Needed: the sheet for a motor's rotor core, 40 mm long, at 20,000 rotors a year.

- It goes on a knurled shaft whose ground crests measure 11.05 mm h6, and must not slip at 0.9 N m.
- Four magnet arcs are glued round it, at an inner radius of 11.55 mm with 0.05 mm of glue. Each spans 67 degrees and is 2.7 mm thick. They must end up evenly spaced without a fixture.
- The core carries the magnets' flux from pole to pole, at about 0.9 T in the air gap.
- The air gap is only 0.5 mm, so the outside must run true to the bore.

The core is built from 80 stamped sheets of 0.5 mm M400-50A. A compound die cuts bore and rim in one stroke, so they run true to each other.

The outside is 23 mm, which leaves the glue its 0.05 mm. The bore is 11.00 mm, nominally 0.05 mm tight on the knurl's crests, which bite and carry the torque.

That leaves 6 mm of steel between bore and rim. Half a pole's flux comes from about 8.3 mm of magnet arc, so the core sees 8.3 × 0.9/6 = 1.25 T, well short of saturation.

Four nibs, 4.4 mm wide and 0.6 mm high, space the magnets. The gap between two arcs is 4.6 mm at their inner radius, so each magnet has 0.1 mm of play at a nib. The nibs' corners are rounded by 0.3 mm.

CAD program (build123d, mm):

```python
"""Rotor lamination."""

from build123d import *

SHEET_T = 0.5
CORE_BORE, CORE_D, NIB_W, NIB_H, NIB_CORNER = 11, 23, 4.4, 0.6, 0.3
POLES = 4
FROM_LEFT = (Align.MIN, Align.CENTER)

with BuildPart() as lamination:
    with BuildSketch():
        Circle(CORE_D / 2)
        with PolarLocations(0, POLES):
            RectangleRounded(CORE_D / 2 + NIB_H, NIB_W, NIB_CORNER, align=FROM_LEFT)
        Circle(CORE_BORE / 2, mode=Mode.SUBTRACT)
    extrude(amount=SHEET_T)

result = lamination.part
```
